- Base plate of the stand that holds a hydraulic buffer at the end of a stacker crane's aisle.
- Datum: the floor, the aisle's centre line, and the front face of the stand's upright plate (y = 0, positive away from the aisle).
- It carries that upright, 116 mm wide, from y = 0 to 10, and two ribs 5 mm thick at x = ±47, from y = 10 to 200.
- The floor rail ends at y = -59 and moves a few millimetres with temperature.
- In a crash the buffer pushes 20 kN toward +y, 230 mm above the floor.
- Indoor concrete floor, not quite flat; the stand is bedded in grout.
- 80 a year.

The push tries to tip the stand over its rear end, so length matters more than width. I make the plate 136 x 299 mm, from y = -44 to 255, which leaves 15 mm to the rail's end. Four holes of 13.5 mm take 12 mm anchor screws. The stand can't turn about the plate's rear edge: that would press 20 x 230 / 279 = 16.5 kN on it, 55 mm behind the ribs, and bend the plate there with 400 MPa, over the yield of S355. So I count the lever only from the ribs' ends, at y = 200. The front pair, at y = -24, then holds 20 x 230 / 224 = 20.5 kN, about 10 kN each. That pull bends the plate in front of the upright: 20.5 kN x 24 mm over 136 x 10 mm is 217 MPa, 61% of the yield, so 10 mm is enough. The rear pair sits at y = 235, behind the ribs, where a socket reaches it.

A 60 x 155 mm window between the ribs lets the grout in, and leaves 14.5 mm beside each rib for its weld. A flat outline with holes is one laser cut, with no machining.

CAD program (CadQuery, mm):

```python
"""Stop foot."""

import cadquery as cq

CLEARANCE = {3: 3.4, 4: 4.5, 5: 5.5, 6: 6.6, 8: 9, 10: 11, 12: 13.5, 16: 17.5}
SOLE_T = 10
STOP_T = 10
STOP_RIB = (190, 250)
STOP_RIB_X = 47
STOP_ANCHORS = [(x, y) for x in (-48, 48) for y in (-24, 235)]


def plate(xs, ys, radius):
    """A plate as thick as the sole, with rounded corners."""
    return (
        cq.Workplane("XY")
        .box(xs[1] - xs[0], ys[1] - ys[0], SOLE_T, centered=False)
        .edges("|Z")
        .fillet(radius)
        .translate((xs[0], ys[0], 0))
    )


(x, front), (_, rear) = STOP_ANCHORS[-2:]
window = STOP_RIB_X - 17

foot = (
    plate((-x - 20, x + 20), (front - 20, rear + 20), 10)
    .cut(plate((-window, window), (STOP_T + 25, STOP_RIB[0]), 15))  # for the grout
    .cut(cq.Workplane("XY").pushPoints(STOP_ANCHORS).circle(CLEARANCE[12] / 2).extrude(SOLE_T))
)

result = foot
```
